A slow shaft is turned by a hardened steel worm, and this is the wheel between them. z = 0 is the plane through the worm's axis, which crosses the shaft's at 90° and 72 mm away.

The worm has one start, a right-hand thread, module 1.8, a 20° pressure angle, 30.4 mm pitch diameter, 34 mm outside diameter and 5.66 mm lead. It runs at up to 840 rpm in oil. The reduction is 63:1.

The shaft's seat is 72.04 mm across and ends at a 99 mm collar, whose face is at z = 9. The collar has ten M6 threads, 10 mm deep, on an 87 mm circle. On the other side a bearing's face stands at z = −11. The wheel is fitted through a 120 mm bore.

Torque reaches 250 Nm in either direction, and play must be adjustable to almost nothing by moving the worm. Make 600 a year.

Sliding against hardened steel under load calls for bronze, here CuAl10. The pitch radius is 72 − 15.2 = 56.8 mm, so 250 Nm puts 4.4 kN on the teeth. If one tooth took all of it at the pitch line, its root would see about 190 MPa.

The teeth have a throat that wraps the worm, which spreads the contact over the 18 mm width. They are cut for a thread 1.5 mm larger in radius, so contact stays off the edges. Each gap is 0.04 mm wide of the thread, which the worm's adjustment takes up.

The blank is turned to 117.2 mm, which passes the 120 mm bore, and drilled. Our hobber cannot plunge a throat, so teeth and bore are milled on five axes in one holding, which keeps them concentric.

The 72 mm bore presses on by 0.04 mm. Ten M6 screws carry the torque by friction, with their heads sunk 7 mm to clear the bearing.

The part in build123d (millimetres):

```python
"""Worm wheel. Throated teeth that wrap the worm"""

from dataclasses import dataclass
from math import asin, cos, degrees, pi, radians, sin, sqrt, tan
from build123d import *

SHOULDER = 72
MODULE = 1.8
TEETH = 63
PRESSURE = 20
WHEEL_W = 18
BACKLASH = 0.04
WORM_D = 30.4
HELIX = degrees(asin(MODULE / WORM_D))
LEAD = pi * MODULE / cos(radians(HELIX))
WHEEL_D = TEETH * LEAD / pi
Z = Vector(0, 0, 1)
G18, G14, G12 = 9.73, 13.16, 20.96                       # pipe threads G1/8, G1/4, G1/2
PITCH = {3: 0.5, 4: 0.7, 5: 0.8, 6: 1, 8: 1.25, 10: 1.5, G18: 0.907, G14: 1.337, G12: 1.814}
CLEAR = {3: 3.2, 4: 4.5, 5: 5.5, 6: 6.6, 8: 9, 10: 11}


@dataclass
class Holes:
    """Like holes: mouths, the way out of the metal, diameter and depth; thread length, counterbore (d, depth)."""
    at: list
    out: Vector
    d: float
    depth: float
    thread: float = 0
    seat: tuple = ()
    ream: bool = False
    fine: float = 0

    @property
    def pitch(self):
        return self.fine or PITCH[self.d]

    @property
    def drill(self):
        core = self.d - self.pitch if self.thread else self.d
        return core if self.ream else round(core + 0.01, 1) if core < 13 else round(2 * core) / 2

    def places(self, lift=0):
        return [Plane(Vector(p) + self.out * lift, z_dir=self.out).location for p in self.at]

    def through(self, thickness, seat=(), gap=0):
        """The clearance holes of the piece that is screwed on here."""
        return Holes([Vector(p) + self.out * (gap + thickness) for p in self.at], self.out, CLEAR[self.d], thickness, seat=seat)


def polar(r, angle):
    return r * cos(radians(angle)), r * sin(radians(angle))


def circle_of(d, count, z, start=0):
    return [(*polar(d / 2, start + 360 * i / count), z) for i in range(count)]


WHEEL_HOLES = Holes(circle_of(87, 10, -WHEEL_W / 2), -Z, 6.6, WHEEL_W, seat=(11, 7))


def drill(*patterns):
    cutters = []
    for h in patterns:
        tool = Solid.make_cylinder(h.drill / 2, h.depth, Plane((0, 0, 0), z_dir=-Z))
        for d, depth in ([(h.d, h.thread)] if h.thread else []) + ([h.seat] if h.seat else []):
            tool += Solid.make_cylinder(d / 2, depth, Plane((0, 0, 0), z_dir=-Z))
        cutters += [tool.moved(place) for place in h.places()]
    add(cutters, mode=Mode.SUBTRACT)


def steps(start, *lands):
    """The (r, z) corners of a stepped shaft or bore; each land is (diameter, where it ends)."""
    starts = [start] + [end for _, end in lands]
    return [(d / 2, z) for (d, end), begin in zip(lands, starts) for z in (begin, end)]


def turned(outside, inside=None, mode=Mode.ADD):
    inside = inside or [(0, outside[0][1]), (0, outside[-1][1])]
    revolve(Face(Wire.make_polygon([(r, 0, z) for r, z in outside + inside[::-1]])), Axis.Z, mode=mode)


WHEEL_BORE = [(SHOULDER / 2 + 0.6, -WHEEL_W / 2), *steps(0.6 - WHEEL_W / 2, (SHOULDER, WHEEL_W / 2 - 0.6)), (SHOULDER / 2 + 0.6, WHEEL_W / 2)]


def gap_section(z):
    """A tooth gap at the height z: what the worm's thread sweeps out there; the radius is taken 1.5 over, which crowns the teeth."""
    r, worm_r, slope = WHEEL_D / 2, WORM_D / 2 + 1.5, tan(radians(PRESSURE))
    rise = worm_r * tan(radians(HELIX))

    def touch(side, height):
        radius = worm_r + height * MODULE
        reach = sqrt(radius ** 2 - z ** 2)
        along = side * (gap_width(-height * MODULE) + BACKLASH) / 2 + rise * asin(z / radius)
        y = side and (reach - worm_r) / (side * slope * reach / radius + rise * z / radius ** 2)
        return Vector(r + worm_r - reach, y, z).rotate(Axis.Z, degrees((along - y) / r))

    left, right = ([touch(side, height) for height in (-1.1, -0.5, 0, 0.6, 1.25)] for side in (-1, 1))
    return Wire([Edge.make_spline(left), Edge.make_three_point_arc(left[-1], touch(0, 1.25), right[-1]),
                 Edge.make_spline(right[::-1]), Edge.make_line(right[0], left[0])])


WHEEL_BLANK = steps(-WHEEL_W / 2, (WHEEL_D + 2 * MODULE, WHEEL_W / 2)), WHEEL_BORE


def gap_width(above_pitch):
    return LEAD / 2 + 2 * above_pitch * tan(radians(PRESSURE))


gap = Solid.make_loft([gap_section((WHEEL_W + 1) * i / 6) for i in range(-3, 4)])
with BuildPart() as p:
    turned(*WHEEL_BLANK)
    with PolarLocations(0, TEETH):
        add(gap, mode=Mode.SUBTRACT)
    drill(WHEEL_HOLES)

result = p.part
```
